The inner part of a drone's wing has a lower skin of 1 mm ABS. Between its ribs it would wrinkle and drum in flight. Stiffen it along the span.

Requirements, with lengths from the root rib's outer face:
- Free length 260 mm, up to the next large rib.
- A 2 mm plywood rib crosses at 85 mm. It is 21 to 28 mm high where it may be notched, and no notch may take more than a third of that.
- Each stiffener supports a band of skin up to 70 mm wide. In a 3 g pull-up the lower skin sees about 260 Pa. It should bow by no more than 1 mm.
- The skin is nearly straight along the span. Cables lie on it between the stiffeners.
- It is glued in before the ribs, with the skin lying in a cradle.
- Four to an aircraft, 600 a year, at next to no cost or weight.

The longest free span is from the crossing rib to the large rib, about 174 mm. A 70 mm band at 260 Pa loads the stiffener with 0.018 N/mm.

A strip on edge is the cheapest stiff shape. In plywood, 2 mm thick and 6 mm high, it has 2 x 6³ / 12 = 36 mm⁴. With a modulus of about 9 GPa it bows roughly 0.7 mm, inside the 1 mm allowed even before the skin helps. A strip 4 mm high would have less than a third of that stiffness and fail.

Six millimetres also takes less than a third of the crossing rib's height, even where it is 21 mm high, so the rib may be notched over the strip.

The length is 259 mm, which leaves half a millimetre at each end, so the strip never holds the ribs apart. The skin is straight enough along the span for a plain rectangle, so the laser nests many on a sheet with hardly any waste.

The model, in CadQuery:

```python
"""Root stringer, drawn flat: x runs outboard from its inner end, which lies 0.5 mm off the root rib, and y from the skin into the wing.

The constants below count x from the wing's root, 15 mm inboard of the root rib's outer face."""

import math
import cadquery as cq

RIB = 2
ROOT_RIB = 15
STRINGER_H = 6
STRINGER_START = ROOT_RIB + 0.5
BOOM_X = 293
BOOM_RIB_W = 36

stringer_length = math.floor(BOOM_X - BOOM_RIB_W / 2 - 0.5 - STRINGER_START)

result = cq.Workplane("XY").box(
    stringer_length, STRINGER_H, RIB, centered=(False, False, True)
)
```
